- Plugs a welding torch's neck into the end of its cable; passes on 350 A, argon and the wire.
- All positions: x along the torch, from the robot wrist's centre.
- Cable end: a socket with a 14 mm bore from its floor at x = 221 up to x = 230, widening to 16 mm at 232. A louvred contact band for a 16 mm plug lies at x = 235 to 245.
- Holder: an insulated 16 mm bore from x = 248 to 272, its mouth chamfered to 17 mm. An M5 set screw at x = 264 must stop the neck from turning.
- Neck: a copper tube, 14 mm outside and 10 mm inside, starting at x = 280.
- Collar: an insulating ring, 18.1 mm inside and 24 mm outside, bonded over the piece from x = 272 and on past its end at 294. It covers the live metal outside the holder.
- The wire runs in a 4.5 mm liner through the middle, with the gas round it. No gas may leak backward.
- It is unplugged whenever a neck is changed.
- 400 a year, plus spares.

The piece must conduct, take a brazed joint and turn cleanly. Brass C360 does all three. Silver plating goes on after brazing, so the contact band meets a clean surface.

It is a stepped plug, 72 mm long. The tip is 14 mm across and has a groove for an O-ring, which seals the gas in the socket's narrow bore. The 16 mm length behind it serves both the contact band and the holder. Then comes an 18 mm head, which carries the collar. The chamfer on its step at x = 272 leaves a face 17 mm across, no wider than the holder's mouth, so the collar is bonded on flush with the step and sets the depth.

The head has a 14.1 mm socket, 14 mm deep, for the copper tube, with 0.1 mm left for the braze. Its wall has about 98 mm² of section, so 350 A means 3.6 A/mm².

The bore is 8 mm, which leaves 34 mm² round the liner for gas. At x = 264 a milled flat, 1 mm deep, gives the set screw one position only, so a new neck always points the same way.

CAD program (FreeCAD, mm):

```python
"""Neck coupling. It is drawn along z: z here is the brief's x, from the same origin."""

import FreeCAD as App
import Part
from FreeCAD import Vector

PILOT = 0.04  # play of a spigot, off the shaft
CORD_GAP = 1.2
GROOVE = 2
LEAD_IN = 0.5
X = Vector(1, 0, 0)
Z = Vector(0, 0, 1)
ORIGIN = Vector(0, 0, 0)


def revolved(profile):
    """A body of revolution about z, through corners (radius, z)."""
    points = [Vector(r, 0, z) for r, z in profile]
    face = Part.Face(Part.makePolygon(points + points[:1]))
    return face.revolve(ORIGIN, Z, 360)


HOLDER_END = 272
NECK_START = 280
SET_SCREW_AT = (264, 0)
NECK_D = 14
JACKET_D = 18

START, SHOULDER, END = 222, 233, 294
GROOVE_AT = 226
pilot_r = (14 - PILOT) / 2
holder_r = (16 - PILOT) / 2
jacket_r = JACKET_D / 2
groove_r = 14 / 2 - CORD_GAP
bore_r = 8 / 2
neck_r = (NECK_D + 0.1) / 2

outside = [
    (pilot_r - LEAD_IN, START),
    (pilot_r, START + LEAD_IN),
    (pilot_r, GROOVE_AT - GROOVE / 2),
    (groove_r, GROOVE_AT - GROOVE / 2),
    (groove_r, GROOVE_AT + GROOVE / 2),
    (pilot_r, GROOVE_AT + GROOVE / 2),
    (pilot_r, SHOULDER),
    (holder_r - LEAD_IN, SHOULDER),
    (holder_r, SHOULDER + LEAD_IN),
    (holder_r, HOLDER_END),
    (jacket_r - LEAD_IN, HOLDER_END),
    (jacket_r, HOLDER_END + LEAD_IN),
    (jacket_r, END - LEAD_IN),
    (jacket_r - LEAD_IN, END),
]
inside = [
    (bore_r + LEAD_IN, START),
    (bore_r, START + LEAD_IN),
    (bore_r, NECK_START - LEAD_IN),
    (bore_r + LEAD_IN, NECK_START),
    (neck_r, NECK_START),
    (neck_r, END - LEAD_IN),
    (neck_r + LEAD_IN, END),
]
COUPLING = revolved(outside + inside[::-1])

COUPLING_FLAT = 7  # the set screw on it clocks the neck
z, y = SET_SCREW_AT
flat = Part.makeBox(9 - COUPLING_FLAT, 24, 8, Vector(COUPLING_FLAT, y - 12, z - 4))

result = COUPLING.cut(flat)
Part.show(result)
```
